Carries a motor's power socket and leads its wires down into the housing. Datum: middle of the foot; x to the motor's rear, z up; z = 0 lies 0.8 mm above the housing, on top of a squeezed gasket.

- Housing: flat band 57 wide along x; M4 threads at (±20, ±20); lead hole Ø20 at (−7, 0); earth screw at (12.5, 0) with a lug 11 high
- Socket: faces −x, seat at x = −33, axis z = 33.5; gasket Ø28 to Ø34.5; clamp 40 square with M3 screws 31 apart both ways; contacts reach 14 mm in
- Contacts are pushed into the socket from behind, straight along x
- A cover closes that opening on the plane x + z = 34, with M3 screws at (1.4, ±16, 32.6)
- Foot screws must be reachable from above
- IP65, earthed through its foot; 2,000 a year

The chamber opens downward for the leads, forward for the socket and at 45° for pushing in the contacts. In a die, a core from below forms the chamber and a slide the neck, so A380 pressure die casting suits. Foot, neck and slanted face are then milled.

The foot is 50 square and stays on the flat band. Above it the tower is an octagon, 42 across: a square one would cover the screws at (±20, ±20), while the bevels clear the M4 heads by about 1 mm. The neck's root is held to 32 wide for the same reason.

Under each screw a pad 0.8 high stands on the housing. It stops the gasket's squeeze and makes the earth contact.

Walls are 3.3 mm or a little more, except in the neck's root: the chamber's front below the neck thins to 2.7, and the sides beside the bore, just behind the neck, to 1.9. Both still cast well in A380. Two inner bosses take the cover's threads, 9 deep. The neck is 40 square to match the clamp, with a 28 mm bore that leaves the gasket its full seat.

The model, in CadQuery:

```python
"""Elbow."""

import math
import cadquery as cq

DIE_STOCK, DIE_DRAFT = 0.5, 1.5  # pressure die castings
GASKET_GAP = 0.8
CLEARANCE = {3: 3.4, 4: 4.5, 5: 5.5, 6: 6.6}
PITCH = {3: 0.5, 4: 0.7, 5: 0.8, 6: 1, 8: 1.25, 12: 1.75}
FOOT = 50
FOOT_T = 4
FOOT_R = 5
FOOT_PITCH = 40
FOOT_THREAD = 4
PLINTH_H, PLINTH_BEVEL, SCREW_SEAT_R = 2.5, 20, 4.5  # the foot is thicker between its screws
FOOT_STOP = 16.5  # from here outward a pad under each screw stands on the housing
ELBOW_W, ELBOW_FLAT, ELBOW_H, ELBOW_DRAFT = 42, 25, 52, 1
CROWN_BEVEL, MITRE_H, SOCKET_H = 5, 34, 33.5
ELBOW_WALL, ROOM_FRONT, ROOM_H, ROOM_DRAFT = 3.3, 21, 46.5, 1.5
NECK, NECK_R, NECK_FRONT, NECK_ROOT_W, NECK_BORE, NECK_PITCH, NECK_THREAD, NECK_DEPTH = 40, 4, 33, 32, 28, 31, 3, 6
NECK_PAD_L, NECK_PAD_W, NECK_PAD_H = 7, 8, 1
COVER_SCREW_X = 2
COVER_SCREW_Y = 16
COVER_THREAD = 3
COVER_DEPTH = 9
COVER_BOSS_X, COVER_BOSS_Y, COVER_BOSS_Z, COVER_BOSS_L = -5, 11, 22, 26


def corners_of(width, height):
    return [(u * width / 2, v * height / 2) for u, v in ((1, 1), (-1, 1), (-1, -1), (1, -1))]


def lean(length, angle):
    return length * math.tan(math.radians(angle))


FOOT_HOLES = corners_of(FOOT_PITCH, FOOT_PITCH)
NECK_HOLES = corners_of(NECK_PITCH, NECK_PITCH)
COVER_HOLES = [(COVER_SCREW_X, COVER_SCREW_Y), (COVER_SCREW_X, -COVER_SCREW_Y)]
MITRE = cq.Plane(origin=(0, 0, MITRE_H), xDir=(1, 0, -1), normal=(1, 0, 1))
NECK_BACK = cq.Plane(origin=(9 - NECK_FRONT, 0, SOCKET_H), xDir=(0, -1, 0), normal=(-1, 0, -lean(1, ELBOW_DRAFT)))
NECK_FACE = cq.Plane(origin=(-NECK_FRONT, 0, SOCKET_H), xDir=(0, -1, 0), normal=(-1, 0, 0))


def outline(points, radius):
    """A closed outline with all its corners rounded."""
    return cq.Sketch().polygon([*points, points[0]]).vertices().fillet(radius)


def above(plane):
    """A block that covers everything on the upper side of a plane."""
    return cq.Workplane(plane).rect(4 * FOOT, 4 * FOOT).extrude(4 * FOOT)


def tap(plane, places, thread, depth):
    """Blind tapped holes: the thread, and the tap drill's run-out and point below it."""
    core, floor = (thread - PITCH[thread]) / 2, -depth - 3 * PITCH[thread]
    hole = (
        cq.Workplane("XZ")
        .polyline([(0, 0), (thread / 2, 0), (thread / 2, -depth), (core, -depth), (core, floor), (0, floor - lean(core, 20))])
        .close()
        .revolve(360, (0, 0, 0), (0, 1, 0))
        .val()
    )
    return cq.Workplane(plane).pushPoints(places).eachpoint(lambda loc: hole.moved(loc), True)


def top(z):
    return cq.Workplane("XY", origin=(0, 0, z))


def mirrored(places):
    return [(x, -y) for x, y in places]


def octagon(width, flat):
    pairs = zip(corners_of(width, flat), corners_of(flat, width))
    return [p for k, pair in enumerate(pairs) for p in pair[::(-1) ** k]]


ROOM_HALF, ROOM_FLAT, ROOM_NECK = ELBOW_W / 2 - ELBOW_WALL, ELBOW_FLAT / 2 - 0.4 * ELBOW_WALL, NECK_ROOT_W / 2 - ELBOW_WALL
ROOM_SIDE = [(ROOM_HALF, ROOM_FLAT), (ROOM_FLAT, ROOM_HALF), (-ROOM_FLAT, ROOM_HALF), (ROOM_NECK - ROOM_HALF - ROOM_FLAT, ROOM_NECK), (-ROOM_FRONT, ROOM_NECK)]
ROOM_PLAN = ROOM_SIDE + mirrored(ROOM_SIDE[::-1])


def elbow_skin():
    """The outside of elbow and cover together: an octagonal tower with a bevelled crown."""
    half, flat = ELBOW_W / 2, ELBOW_FLAT / 2
    points = [(-half, 0), (half, 0), (half, ELBOW_H - CROWN_BEVEL), (flat, ELBOW_H), (-flat, ELBOW_H), (-half, ELBOW_H - CROWN_BEVEL)]
    crown = cq.Sketch().polygon([*points, points[0]]).vertices(">Y").fillet(2)
    return (
        top(FOOT_T)
        .placeSketch(outline(octagon(ELBOW_W, ELBOW_FLAT), 1))
        .extrude(ELBOW_H, taper=ELBOW_DRAFT)
        .intersect(cq.Workplane("YZ").placeSketch(crown).extrude(ELBOW_W, both=True))
    )


def elbow_room():
    """The lead chamber, which the core forms from below, with a boss for each cover screw."""
    boss = (
        cq.Workplane("XY", origin=(COVER_BOSS_X, COVER_BOSS_Y + 5, COVER_BOSS_Z))
        .placeSketch(outline(corners_of(COVER_BOSS_L, 10), 2))
        .extrude(ELBOW_H - COVER_BOSS_Z, taper=-2)
    )
    return (
        top(-DIE_STOCK)
        .placeSketch(outline(ROOM_PLAN, 2.5))
        .extrude(ROOM_H + DIE_STOCK, taper=ROOM_DRAFT)
        .cut(boss)
        .cut(boss.mirror("XZ"))
    )


def neck_core():
    length = NECK_FRONT + DIE_STOCK - ROOM_FRONT + 1.6
    return cq.Workplane(
        obj=cq.Solid.makeCone(
            NECK_BORE / 2,
            NECK_BORE / 2 - lean(length, 2.5),
            length,
            cq.Vector(-NECK_FRONT - DIE_STOCK, 0, SOCKET_H),
            cq.Vector(1, 0, 0),
        )
    )


def cast_elbow():
    stock = DIE_STOCK
    plinth, seat = FOOT - 2 * lean(FOOT_T + stock, DIE_DRAFT), FOOT - FOOT_PITCH + 2 * SCREW_SEAT_R
    neck = (
        cq.Workplane(NECK_FACE)
        .workplane(offset=-10)
        .placeSketch(outline(corners_of(NECK, NECK), NECK_R))
        .extrude(10, taper=DIE_DRAFT)
    )
    # the raised pad on its top
    neck_pad = (
        cq.Workplane(NECK_FACE)
        .workplane(offset=-10)
        .placeSketch(outline(corners_of(NECK_PAD_W, 2 * NECK_PAD_H), 0.5).moved(cq.Location((0, NECK / 2, 0))))
        .extrude(NECK_PAD_L + 1, taper=DIE_DRAFT)
    )
    neck = neck.union(neck_pad).intersect(above(NECK_BACK))
    # the neck's root stands on the foot
    root = (
        cq.Workplane("XY", origin=(-NECK_FRONT / 2, 0, FOOT_T))
        .rect(NECK_FRONT, NECK_ROOT_W)
        .extrude(ELBOW_H - FOOT_T, taper=ELBOW_DRAFT)
        .cut(above(NECK_BACK))
    )
    foot_plan = outline(corners_of(FOOT, FOOT), FOOT_R)
    foot = top(-stock).placeSketch(foot_plan).extrude(FOOT_T + stock, taper=DIE_DRAFT)
    # the plinth between the screws' seats
    plinth_plan = (
        cq.Sketch()
        .rect(plinth, plinth)
        .push(corners_of(FOOT, FOOT))
        .rect(seat, seat, mode="s")
        .reset()
        .vertices(cq.selectors.BoxSelector((-FOOT_PITCH / 2, -FOOT_PITCH / 2, -1), (FOOT_PITCH / 2, FOOT_PITCH / 2, 1)))
        .fillet(SCREW_SEAT_R)
    )
    raised = top(FOOT_T).placeSketch(plinth_plan).extrude(PLINTH_H, taper=PLINTH_BEVEL)
    # the pads under the screws
    pads = top(-stock).placeSketch(foot_plan).extrude(stock - GASKET_GAP)
    return (
        root.union(neck)
        .union(elbow_skin())
        .union(foot)
        .union(raised)
        .union(pads)
        .cut(elbow_room())
        .cut(neck_core())
    )


elbow = (
    cast_elbow()
    .cut(above(MITRE))
    .cut(cq.Workplane("XY").rect(2 * FOOT, 2 * FOOT_STOP).extrude(-GASKET_GAP))
    .cut(cq.Workplane("XY").rect(2 * FOOT_STOP, 2 * FOOT).extrude(-GASKET_GAP))
    .cut(top(FOOT_T).pushPoints(FOOT_HOLES).circle(CLEARANCE[FOOT_THREAD] / 2).extrude(-FOOT_T - GASKET_GAP))
    .cut(tap(MITRE, COVER_HOLES, COVER_THREAD, COVER_DEPTH))
    .cut(tap(NECK_FACE, NECK_HOLES, NECK_THREAD, NECK_DEPTH))
)

result = elbow
```
